Design the front wall of a plastering robot's cabinet, which faces the wet wall and takes splashes and knocks but no working load. It closes a cover 550 mm wide and 535 mm high whose upper corners have an outside radius of 45 mm. From the bottom edge and the centre line, a moving table and its two pivot blocks come forward through this wall; they reach 185 mm to each side and 250 mm up, and they travel 15 mm in and out. They carry the foot of a mast, which stands in front of the wall, and the finished cover is lowered over all of this. Cables to the front wheels leave below. The floor tray offers M4 threads 250 mm to each side, 11 mm up. We build 200 cabinets a year.

The table has to pass through this wall and the cabinet has to be lowered over it, so the opening must run out at the bottom edge. A closed window would not go over the mast's foot.

I cut the panel flat from 1.5 mm DC01. The outline is 550 × 535 mm with 45 mm corners, flush with the cover, to which it is welded before powder coating.

The opening is 380 mm wide and 255 mm high. That leaves 5 mm beside and above the pivot blocks, and the cables pass underneath. The 3 mm radii keep its upper corners from being sharp notches. What remains is a 280 mm deep band across the top and a leg 85 mm wide on each side. Each leg has one 5.5 mm hole, so an M4 screw has 1.5 mm of play to find its thread.

The model, in CadQuery:

```python
"""Cabinet front."""

import cadquery as cq

SKIN = 1.5
HALF = 275
DECK = 305
ROOF, SHOULDER, OPENING_X, OPENING_Z = 840, 45, 190, 560
SKIRT_Z = 316
SKIRT_HOLE = 5.5
SKIRT_FRONT_X = (-250, 250)

opening = (
    cq.Workplane("XZ")
    .box(2 * OPENING_X, OPENING_Z - DECK, SKIN, centered=(True, False, False))
    .edges("|Y and >Z")
    .fillet(3)
)

holes = (
    cq.Workplane("XZ")
    .pushPoints([(x, SKIRT_Z - DECK) for x in SKIRT_FRONT_X])
    .circle(SKIRT_HOLE / 2)
    .extrude(SKIN)
)

panel = (
    cq.Workplane("XZ")
    .box(2 * HALF, ROOF - DECK, SKIN, centered=(True, False, False))
    .edges("|Y and >Z")
    .fillet(SHOULDER)
    .cut(opening)
    .cut(holes)
)

result = panel
```
